This piece covers a robot's right wheel and holds its suspension. Datum: the floor under the robot's centre; x to the right, y rear, z up, mm.

- Chassis face at z 26, with 2.9 mm screws at (153.5, 4), (140, 27), (112.5, 46.5). A chassis wall stands to x 108.2, z 49.3, from y -20.5 to 59.6.
- Tyre: radius 35, x 110–129, axle at y 0, z 35. It moves 26 down from there, never up.
- The arm, x 130–145, carries a flat, y -4 to 4.5, that must stop at z 60.5 with 28 N.
- Its horn swings rearward from y -54, z 66.5. Stop its 4.4 mm pin, x 126–130, at y -33.8, z 62.5.
- The arm's motor, 24.4 mm across, x 92–130, swings with it, its axis from y -48.7, z 48 to y -37.8, z 43.7.
- Anchor a spring at x 135.8, y 19.5, z 69. It always pulls forward, with 11.4 N at most.
- Carry a microswitch, x 141.2–154, y -29.5 to -23, 5.8 high, on z 62.3, with a 2 mm screw at (150.9, -24.5).
- The shell lies at z 73.

Make 60,000 yearly. Expect dust and hair.

One ABS moulding does four jobs: hood, two arm stops, spring anchor and switch shelf. It is drawn vertically from its foot, so every way for the arm, motor and horn opens downward and no slide is needed.

The hood is 2 mm thick, thinning to 1.7 mm at the lower end of its rear slope. Its roof clears the raised tyre by 0.8 mm, which is enough because the wheel only moves down, and its outside at 72.8 mm stays under the shell. The rear slopes, about 2.7 mm clear of the tyre. The chassis wall serves as the lower inner side, so the hood is cut away there.

The arm's flat meets a roof at 60.5 mm. The front edge of the hood catches the horn's pin at full drop.

The spring never lets go, so creep matters. Its pull acts 6.7 mm above the post's foot: 76 N mm, or 17 MPa on a bare 3.6 mm post. A cross rib of 9 × 2.6 mm brings that to about 8 MPa.

The 1.8 mm switch shelf has a web below and a ledge that squares the switch. Three ears, 3.5 mm thick, take the screws.

CAD program (build123d, mm):

```python
"""Right wheel housing. Here x runs to the robot's left, so the part lies at negative x: the left housing is built first, then mirrored."""

import math
from build123d import *

DRAFT = 0.6
WALL = 2
SIDES = (1, -1)
CUT = Mode.SUBTRACT


def polar(r, angle, about=(0, 0)):
    return about[0] + r * math.cos(math.radians(angle)), about[1] + r * math.sin(math.radians(angle))


CLEAR = 3.2
SWITCH = (12.8, 5.8, 6.5)
SWITCH_OFFSET = 1.95
SWITCH_HOLES = [SWITCH_OFFSET + end * 6.5 / 2 for end in SIDES]
SWITCH_HOLE_Z = 5
WHEEL_R = 35
ARM_PIVOT = (-52, -11)
ARM_HORN = (-54, 31.5)
ARM_DROP = 28
ARM_PAD = 25.5
HOUSING_FOOT, EAR_T, HOUSING_EARS = 26, 3.5, [(153.5, 4), (140, 27), (112.5, 46.5)]
SPRING_X = 135.8
SPRING_POST = (19.5, 69)
SPRING_PEG_R = 1.8
DROP_SWITCH = (149.55, -29.45)
DROP_SCREW = DROP_SWITCH[0] - SWITCH_HOLES[1], DROP_SWITCH[1] + SWITCH_HOLE_Z


def bearing_to(a, b):
    return math.degrees(math.atan2(b[1] - a[1], b[0] - a[0]))


BAY_CEILING = 46.8


def disc(r, *spots):
    with BuildSketch() as sketch:
        with Locations(*(spots or [(0, 0)])):
            Circle(r)
    return sketch.sketch


def poly(points, r=0):
    turns_left = sum(a[0] * b[1] - b[0] * a[1] for a, b in zip(points, [*points[1:], points[0]])) > 0
    with BuildSketch() as sketch:
        Polygon(*(points if turns_left else points[::-1]), align=None)
        if r:
            fillet(sketch.vertices(), r)
    return sketch.sketch


def rect(x0, x1, y0, y1, r=0):
    return poly([(x0, y0), (x1, y0), (x1, y1), (x0, y1)], r)


def pad(w, h, at=(0, 0), r=0):
    return rect(at[0] - w / 2, at[0] + w / 2, at[1] - h / 2, at[1] + h / 2, r)


def hull(*circles):
    """The outline of a taut band round circles, each (centre, radius)."""
    order = []
    for step in range(1440):
        way = polar(1, step / 4)
        outermost = max(circles, key=lambda c: c[0][0] * way[0] + c[0][1] * way[1] + c[1])
        if outermost not in order[-1:]:
            order.append(outermost)
    order = order[:-1] if order[0] == order[-1] else order
    pairs = list(zip(order, [*order[1:], order[0]]))
    normals = [bearing_to(a, b) - math.degrees(math.acos((ra - rb) / math.dist(a, b))) for (a, ra), (b, rb) in pairs]
    with BuildSketch() as sketch:
        with BuildLine():
            for k, ((a, ra), (b, rb)) in enumerate(pairs):
                start, end = normals[k - 1], normals[k]
                ThreePointArc(polar(ra, start, a), polar(ra, start + (end - start) % 360 / 2, a), polar(ra, end, a))
                Line(polar(ra, end, a), polar(rb, end, b))
        make_face()
    return sketch.sketch


def tapered(sketch, z0, z1, draft=DRAFT, on=Plane.XY):
    """A sketch drawn out from z0 to z1 over a plane; it narrows toward z1 by the draft."""
    way, solids = (0, 0, math.copysign(1, z1 - z0)), []
    for face in sketch.faces():
        solid = extrude(Pos(0, 0, z0) * face, abs(z1 - z0), dir=way, mode=Mode.PRIVATE).solid()
        if draft:
            flanks = [f for f in solid.faces() if abs(f.normal_at().Z) < 0.5]
            solid = solid.draft(flanks, Plane((0, 0, z0), z_dir=way), draft)
        solids.append(on.location * solid)
    return Part(solids)


def prism(sketch, z0, z1, mode=Mode.ADD, draft=DRAFT, on=Plane.XY):
    add(tapered(sketch, z0, z1, draft, on), mode=mode)


def slab(sketch, z0, z1, mode=Mode.ADD, on=Plane.XY):
    prism(sketch, z0, z1, mode, 0, on)


def holes(d, spots, z0, z1, on=Plane.XY):
    slab(disc(d / 2, *spots), z0, z1, CUT, on)


ACROSS = Plane.YZ                 # sketches in (y, z), drawn out along +x
BAY_TOP = BAY_CEILING + 2.5


def turned_about(point, pivot, angle):
    return polar(math.dist(point, pivot), bearing_to(pivot, point) + angle, pivot)


HORN_DROPPED = turned_about(ARM_HORN, ARM_PIVOT, -ARM_DROP)
HOOD_FRONT, PAD_Z = HORN_DROPPED[0] + 2.2, WHEEL_R + ARM_PAD
DROP_SHELF = PAD_Z + 1.8


def wheel_hood(grow=0):
    """The room over the tyre, and that over the arm."""
    side = poly([(-60, 20), (60, 20), (60, 30 + grow), (17 + grow * 0.4, 70.8 + grow), (-60, 70.8 + grow)])
    over_tyre = tapered(rect(107.8 - grow, 130.4 + grow, HOOD_FRONT + 1.6 - grow, 40 + grow), HOUSING_FOOT, 75) & tapered(side, 100, 140, 0, ACROSS)
    return over_tyre + tapered(rect(125, 147 + grow, -2.6 if grow else -6, 20 + grow), HOUSING_FOOT, PAD_Z + grow * 0.9)


def housing_notches():
    """Ways for the chassis, the motor and tyre, the arm and its horn."""
    return [tapered(rect(100, 108.6, -50, 50), 20, BAY_TOP), tapered(rect(100, 140, -50, HOOD_FRONT + 6.3), 20, 58),
            tapered(rect(128, 140, -50, -1.6), 20, 63), tapered(rect(129.2, 140, -50, HOOD_FRONT + 4), 20, 74)]


DROP_FRONT, DROP_LEDGE = DROP_SWITCH[1] + 0.15, DROP_SWITCH[0] - SWITCH_OFFSET + SWITCH[0] / 2 + 0.05


def drop_shelf():
    return poly([(145.6, DROP_FRONT), (DROP_LEDGE + 1.45, DROP_FRONT), (DROP_LEDGE + 1.45, -19), (148.6, -4), (148.6, -1), (145.6, -1)])


def before_post():
    """The room ahead of the wall that carries the shelf."""
    return tapered(poly([(DROP_FRONT, HOUSING_FOOT), (-2.8, HOUSING_FOOT), (-3.3, PAD_Z), (DROP_FRONT, PAD_Z)]), 145.6, 149.1, 0, ACROSS)


def make_left_wheel_housing():
    with BuildPart() as housing:
        add(wheel_hood(WALL))
        add(tapered(rect(140, 147 + WALL, -5, 0), HOUSING_FOOT, PAD_Z) - tapered(rect(130, 147, -10, 5), HOUSING_FOOT, PAD_Z) - before_post())
        prism(hull((HOUSING_EARS[0], 4), ((148, HOUSING_EARS[0][1]), 4.5)) + hull((HOUSING_EARS[1], 4), ((135, 22), 4.5))
              + hull((HOUSING_EARS[2], 4), ((114, 40), 4.5)), HOUSING_FOOT, HOUSING_FOOT + EAR_T)
        prism(disc(SPRING_PEG_R, (SPRING_X, SPRING_POST[0])), PAD_Z + 1, 72.8)
        prism(pad(9, 2.6, (SPRING_X, SPRING_POST[0] + 0.6)), PAD_Z + 1, SPRING_POST[1] - SPRING_WIRE)
        add(wheel_hood(), mode=CUT)
        for notch in housing_notches():
            add(notch, mode=CUT)
        # The drop switch's shelf, with a web and a screw boss below it and a ledge that squares the switch
        slab(drop_shelf(), PAD_Z, DROP_SHELF)
        web = poly([(DROP_SCREW[1], PAD_Z), (DROP_SCREW[1], PAD_Z - 3), (-2.5, PAD_Z - 12), (-2.5, PAD_Z)])
        add(tapered(web, 140, 160, 0, ACROSS) & tapered(rect(146.7, 148.5, DROP_FRONT, 0), PAD_Z, HOUSING_FOOT))
        prism(disc(2.4, DROP_SCREW), PAD_Z, DROP_SHELF - 6)
        prism(rect(DROP_LEDGE, DROP_LEDGE + 1.45, DROP_FRONT, DROP_FRONT + SWITCH[2]), DROP_SHELF, DROP_SHELF + 2.5)
        holes(1.6, [DROP_SCREW], DROP_SHELF - 4.6, DROP_SHELF)
        holes(CLEAR, HOUSING_EARS, HOUSING_FOOT, HOUSING_FOOT + EAR_T)
    return housing.part


SPRING_WIRE = 0.7
part = make_left_wheel_housing()
about = Plane.YZ

with BuildPart() as twin:
    add(part)
    mirror(about=about, mode=Mode.REPLACE)

result = twin.part
```
